- Joins the left landing leg to the underside of a drone's centre plate.
- Datum: the plate's underside, below the aircraft's centre; x aft, y to the right, z up.
- The leg is a tube 12 mm outside. Its axis passes through (-24, -26, 0) and runs 138 forward, 166 left and 221.5 down to the knee.
- Three M3 bolts that also close the arm clamp above come through the plate at (12, -38.9), (-12, -38.9) and (-38.9, -12). They stand out 9 mm and take nuts with 8 mm flanges, 4 high. Their preload must last.
- Landing at twice the aircraft's weight: 52 N upward and up to 4 N m of bending at the plate.
- Outdoors, up to 35 °C.
- 30 a year, with no money for a mould.

The leg leaves the plate at 44 degrees from vertical and askew to every edge. That angle is awkward to machine and free in powder printing, so the socket is PA12, printed lying on its flange.

The sleeve is 18 mm across with a 12.4 bore, 30 deep, for a bonded leg. Its wall is 2.8. At 4 N m the section over the bore, 443 mm³, sees 9 MPa even without help from the tube. Towards the plate the sleeve widens into a cone where it meets the flange.

The flange is 4 mm thick and reaches all three bolts; with a 4 mm nut it uses 8 of the 9 mm that they offer. Nylon would creep under the preload, so the bolt holes are 5.2 mm wide, to take metal spacers of 5 mm that carry it.

CAD program (CadQuery, mm):

```python
"""Left leg socket. The origin lies 20.5 above the plate's underside; x, y and z run as in the brief."""

import math

import cadquery as cq

BOND, SINTER_PLAY = 0.2, 0.4  # play on the diameter of the spacers' holes, and of the leg's bore
LEAD_IN = 0.5
PLATE = 2
PLATE_GAP = 37
INNER = PLATE_GAP / 2
OUTER = INNER + PLATE
CORNER_R = 4
POST_D = 5
ARM_ANGLES = (225, 315, 135, 45)  # front left, rear left, front right, rear right
CROSS_BOLT = (36, 19)
HIP = cq.Vector(-24, -26, -OUTER)
KNEE = cq.Vector(-162, -192, -242)
LEG_D = 12
SOCKET_D, SOCKET_L, SOCKET_FLOOR, SOCKET_FLANGE = 18, 44, 14, 4


def turned(points, angle):
    c, s = math.cos(math.radians(angle)), math.sin(math.radians(angle))
    return [(x * c - y * s, x * s + y * c) for x, y in points]


def along(start, way):
    """The place whose z axis leaves start that way."""
    return cq.Location(cq.Plane(origin=start, normal=way))


def revolved_at(place, points):
    """An outline of (radius, height) points, revolved about the z axis of the place."""
    body = cq.Workplane("XZ").polyline(points).close().revolve(360, (0, 0), (0, 1))
    return cq.Workplane(obj=body.val().moved(place))


def seat(diameter, floor, mouth):
    """The half section of a blind bore along z with a lead-in at its mouth."""
    r = diameter / 2
    return [(0, floor), (r, floor), (r, mouth - LEAD_IN), (r + LEAD_IN, mouth), (0, mouth)]


CROSS_BOLTS = [point for angle in ARM_ANGLES for point in turned([CROSS_BOLT, (CROSS_BOLT[0], -CROSS_BOLT[1])], angle)]
SOCKET_BOLTS = [(x, y) for x, y in CROSS_BOLTS if y < 0 and x < CROSS_BOLT[0]]

axis = along(HIP, KNEE - HIP)
r = SOCKET_D / 2
socket = revolved_at(
    axis,
    [(0, -SOCKET_D), (r + 3, -SOCKET_D), (r + 3, 0), (r, SOCKET_FLOOR + 4), (r, SOCKET_L), (0, SOCKET_L)],
)
above = cq.Workplane("XY", origin=HIP.toTuple()).rect(150, 150).extrude(60)
socket = socket.cut(above)

rear, side, front = sorted(SOCKET_BOLTS, reverse=True)
pad = [(rear[0] + 6, rear[1] - 6), (rear[0] + 6, rear[1] + 6), (side[0] + 4, side[1] + 14), (front[0] + 16, front[1] + 6),
       (front[0] - 5, front[1] + 6), (front[0] - 5, side[1] - 3), (side[0] - 8, side[1] - 6)]
flange = (
    cq.Workplane("XY", origin=(0, 0, -OUTER))
    .polyline(pad)
    .close()
    .extrude(-SOCKET_FLANGE)
    .edges("|Z")
    .fillet(CORNER_R)
)
bore = revolved_at(axis, seat(LEG_D + SINTER_PLAY, SOCKET_FLOOR, SOCKET_L))
holes = (
    cq.Workplane("XY")
    .pushPoints(SOCKET_BOLTS)
    .circle((POST_D + BOND) / 2)
    .extrude(-(OUTER + SOCKET_FLANGE))
)

result = socket.union(flange).cut(bore).cut(holes)
```
